Two halves of a drone's wing plug together on a main tube. A second pin, 100 mm behind it, stops one half twisting against the other.

- Datum: the joint's centreline.
- Left side: a blind 8 mm bore, 44 deep, starting 0.4 from the centreline. The pin is bonded here and stays.
- Right side: a level slot 8.2 high and 9.4 long fore and aft, 48 deep, starting 0.4 from the centreline. The pin slides in each time the wing is rigged.
- Load in flight: 80 N up or down.
- When packed, the free end sticks out and may take a 100 N knock sideways.
- Outdoors, in dust; 150 a year.

Flight load hardly matters: 80 N over a 50 mm² section is under 2 MPa. The knock decides. At the free end 100 N acts 44 mm from the left bore's mouth, and 4,400 N mm / 49 mm³ = 90 MPa. Aluminium 7075-T6 takes that several times over and stays straight.

The pin is plain and symmetrical, so either end can be glued. It is 7.95 mm across, which leaves 0.05 for adhesive in the bore and 0.25 of height in the slot. Over the 100 mm to the main tube, 0.25 mm allows 0.14 degrees of twist between the wings.

It is 87 long, 43.5 each way, and so stays 0.9 clear of the blind bore's end. Both ends have a 1 mm chamfer to find the slot. It is turned from bar and faced at both ends.

The part in FreeCAD (millimetres):

```python
"""Wing pin."""

import FreeCAD as App
import Part
from FreeCAD import Vector

PIN_D = 8
PIN_REACH = 43.5
PIN_PLAY = 0.05


def turned(points):
    """A round piece from its half section (radius, z)."""
    corners = [Vector(x, 0, z) for x, z in points]
    face = Part.Face(Part.makePolygon(corners + corners[:1]))
    return face.revolve(Vector(0, 0, 0), Vector(0, 0, 1), 360)


r = (PIN_D - PIN_PLAY) / 2

result = turned([(0, -PIN_REACH), (r - 1, -PIN_REACH), (r, 1 - PIN_REACH), (r, PIN_REACH - 1), (r - 1, PIN_REACH), (0, PIN_REACH)])
Part.show(result)
```
